The roof of a small racing quadcopter carries a strapped battery and, ahead of it, an action camera. It rests on posts and on two camera side frames. Datum: frame centre, x forward, mm.

- M3 screws from above at (-75.5, ±16), (-30, ±15), (29, ±12) and (65.5, ±13.6).
- Pegs of the side frames, 2.3 across and 1.7 long, at (53, ±13.6).
- Battery: 20 N downward at x -10, held by a strap that mustn't creep along.
- Action camera: 13 N at x 49, on a mount that shares the four front screws.
- A flight camera, 20 wide, sits below at x 66 and tilts upward.
- Antenna leads at the tail need tying. Behind x -78 an antenna socket, 15 wide, rises past the roof.
- Propellers, 130 across, turn about (±67.5, ±90); keep 4 clear.
- Outdoors. Yearly need: 1,000.

With 20 N taken midway between posts 59 mm apart, the bending moment is 295 N mm. About 19 mm of width remains beside the windows there, so a 2 mm plate sees 295 / (19 x 2² / 6) = 23 MPa. Phenolic laminate stands that, and 2 mm still covers the 1.7 mm pegs. It is routed, with window corners of at least 1.2 mm radius.

The plate has a waist 36.6 mm wide between broader lobes, which keeps a strap round it from creeping. The windows save weight.

At the front the edge is cut back between the side frames, which leaves room above the tilting camera. At the tail the plate is 38.4 mm wide, with a notch for the antenna socket, and stays more than 5 mm from the propellers. Two slanted slots, 4.4 x 1.8 mm, take ties. Screw holes are 3.2 mm and peg holes 2.5 mm.

The model, in FreeCAD:

```python
"""Top plate."""

import math

import FreeCAD as App
import Part
from FreeCAD import Vector

TOP_T = 2
M3_FREE = 3.2
REAR_POST_AT, MID_POST_AT, LONG_POST_AT = (-75.5, 16), (-30, 15), (29, 12)
CHEEK_X, CHEEK_Y = 65.5, 13.6  # the top screw of a camera side frame; the 20 mm camera passes between the two frames
UPPER_PEG_AT = (53, CHEEK_Y)
PEG_HOLE = 2.5
TOP_NOSE = [(57.3, 0, 7), (64, 8.6, 5), (69.7, 9.6, 3.4), (69.7, 17, 3.5), (47, 17, 4), (42.5, 14.8, 6), (35, 14.8, 12)]
TOP_WAIST = [(15, 20.6, 12), (6, 18.3, 25), (-7, 18.3, 20), (-17, 22.3, 7)]
TOP_OUTLINE = [*TOP_NOSE, (25, 16.8, 12), *TOP_WAIST, (-37, 15.6, 15), (-65.5, 15.6, 4), (-69.5, 19.2, 4), (-79, 19.2, 3),
               (-79, 11.5, 5), (-67, 0, 5)]
TOP_CENTRE_WINDOW = [(-16.5, 0, 1.3), (-25.5, 6.1, 2), (-40.5, 2.3, 1.5)]
TOP_SIDE_WINDOWS = [
    [(-64, 7.8, 1.3), (-58, 3.5, 3), (-46.5, 3.5, 6), (-33.5, 10, 1.2), (-62.5, 10, 1.3)],
    [(-23, 10.7, 2), (-11.5, 3.6, 6), (0.3, 3.6, 4), (8.8, 12.2, 1.2), (-7.5, 12.2, 18), (-16.3, 16, 2)],
    [(5.5, 3.8, 1.2), (25.7, 3.8, 1.2), (20.3, 13.5, 1.2)],
]
TIE_SLOT_AT, TIE_SLOT_L, TIE_SLOT_W, TIE_SLOT_ANGLE = (-73, 9.8), 4.4, 1.8, -40


def mirrored(half):
    """The whole of an outline that is symmetric about the centre line."""
    half = [c for c in half if c[1] or c[2]]
    return half + [(x, -y, r) for x, y, r in reversed(half) if y]


def flipped(corners):
    return [(x, -y, r) for x, y, r in reversed(corners)]


def pair(*places):
    return [(x, side * y) for x, y in places for side in (1, -1)]


def shape(corners):
    """The face inside an outline of rounded corners."""
    points = [Vector(x, y, 0) for x, y, r in corners]
    arcs = []
    for i, p in enumerate(points):
        r = corners[i][2]
        u = (points[i - 1] - p).normalize()
        v = (points(i + 1) if False else points[(i + 1) % len(points)]) - p
        v.normalize()
        half_angle = u.getAngle(v) / 2
        reach = r / math.tan(half_angle)
        middle = (u + v).normalize() * (r / math.sin(half_angle) - r)
        arcs.append((p + u * reach, p + middle, p + v * reach))
    edges = []
    for i, (start, middle, end) in enumerate(arcs):
        edges.append(Part.Arc(start, middle, end).toShape())
        edges.append(Part.LineSegment(end, arcs[(i + 1) % len(arcs)][0]).toShape())
    return Part.Face(Part.Wire(edges))


def top_windows():
    return [shape(mirrored(TOP_CENTRE_WINDOW)), *[shape(w) for side in TOP_SIDE_WINDOWS for w in (side, flipped(side))]]


def tie_slot(side):
    r = TIE_SLOT_W / 2
    c = TIE_SLOT_L / 2 - r
    face = Part.Face(Part.Wire([
        Part.LineSegment(Vector(-c, -r, 0), Vector(c, -r, 0)).toShape(),
        Part.Arc(Vector(c, -r, 0), Vector(c + r, 0, 0), Vector(c, r, 0)).toShape(),
        Part.LineSegment(Vector(c, r, 0), Vector(-c, r, 0)).toShape(),
        Part.Arc(Vector(-c, r, 0), Vector(-c - r, 0, 0), Vector(-c, -r, 0)).toShape(),
    ]))
    face.Placement = App.Placement(Vector(TIE_SLOT_AT[0], side * TIE_SLOT_AT[1], 0),
                                   App.Rotation(Vector(0, 0, 1), side * TIE_SLOT_ANGLE))
    return face


def holes(diameter, places):
    return [Part.makeCylinder(diameter / 2, TOP_T, Vector(x, y, 0)) for x, y in places]


plate = shape(mirrored(TOP_OUTLINE)).extrude(Vector(0, 0, TOP_T))
openings = [face.extrude(Vector(0, 0, TOP_T)) for face in [*top_windows(), tie_slot(1), tie_slot(-1)]]
openings += holes(M3_FREE, pair(REAR_POST_AT, MID_POST_AT, LONG_POST_AT, (CHEEK_X, CHEEK_Y)))
openings += holes(PEG_HOLE, pair(UPPER_PEG_AT))

result = plate.cut(openings)
Part.show(result)
```
